At each end of its travel, the carriage of a linear stage runs against a pair of these end stops. A pair has to take a steady 1,080 N, and also a 20 kg payload arriving at 200 mm/s, together with the turning screw and motor, which count as about 15 kg more, before metal parts meet 4.5 mm further on. Each stop is held in a blind hole 4 mm across and 5 mm deep in an aluminium face. The carriage's flat steel end must touch it 11.7 mm from that face. Around it there is a clear space 9 mm across, but at one end of travel a plate edge, up to 3 mm from the face, comes within 3.8 mm of the hole's centre. The surroundings are greasy, and it must go in by hand without glue. With four to a stage, that makes 20,000 a year.

Each stop takes half the push, 540 N, on a 6 mm face: 540 / 28.3 = 19 MPa. Soft rubber would flatten under that, so I use a hard urethane, TPU of 55 Shore D, as a solid cylinder. I estimate 3.5 mm of give for a pair at 1,080 N, still to be tested, against the 4.5 mm available. The arriving load brings 0.5 x 35 x 0.2² = 0.7 J. With that give a pair takes up about 0.5 x 1,080 x 0.0035 = 1.9 J, so the steady push is the harder case. The 6 mm body leaves 1.5 mm all round in which to bulge, but only 0.8 mm at the plate edge. Squeezed from 11.7 to 8.2 mm, the body swells by about 0.6 mm all round, which leaves 0.2 mm at the edge. A 7 mm body would give only 2.6 mm, but it would swell by about 0.5 mm where it has 0.3 mm, and press on the edge. The body bulges most at mid-height, so the test must also show that it clears the edge.

The stem is 4 mm long and leaves 1 mm at the bottom of the hole. Its root is 4.1 mm, and two barbs of 4.5 mm grip the 4 mm bore. The tip narrows to 3.6 mm to start it by hand.

The mould parts along the axis, so that the barbs draw without slides. The stop feeds through the stem's tip, where the gate's scar disappears into the hole.

The part in CadQuery (millimetres):

```python
"""Bumper."""

import math
import cadquery as cq

STROKE = 60
EDGE = 0.4
DRAFT = 0.6
RAIL_L = 150
BLOCK_L = 50
CAP_T = 8.5
SHEET_T, WIPER_T = 0.8, 1
CAP_END = BLOCK_L / 2 + CAP_T
SEAL_T = WIPER_T + SHEET_T
CARRIAGE_END = CAP_END + SEAL_T
BUMPER_D = 6  # swells to about 7.2 under the full push; the plate edge is 3.8 from the axis
BUMPER_STEM_L = 4
BUMPER_STEM_D, BUMPER_TIP_D, BARB_D, BARB_L = 4.1, 3.6, 4.5, 1.2
BUMPER_SINK = 4
STROKE_START = (RAIL_L + BUMPER_SINK - STROKE) / 2
BUMPER_L = STROKE_START - CARRIAGE_END

root, crest, crown = BUMPER_STEM_D / 2, BARB_D / 2, BUMPER_D / 2 * math.tan(math.radians(2 * DRAFT))
barbs = [(k * BARB_L - BUMPER_STEM_L, radius) for k in (2, 1) for radius in (root, crest)]
bumper = (
    cq.Workplane("XY")
    .polyline([
        (-BUMPER_STEM_L, 0), (BUMPER_L, 0), (BUMPER_L - crown, BUMPER_D / 2 - EDGE), (BUMPER_L - EDGE, BUMPER_D / 2),
        (0, BUMPER_D / 2), (0, root), *barbs, (-BUMPER_STEM_L, BUMPER_TIP_D / 2),
    ])
    .close()
    .revolve(360, (0, 0, 0), (1, 0, 0))
)

result = bumper
```
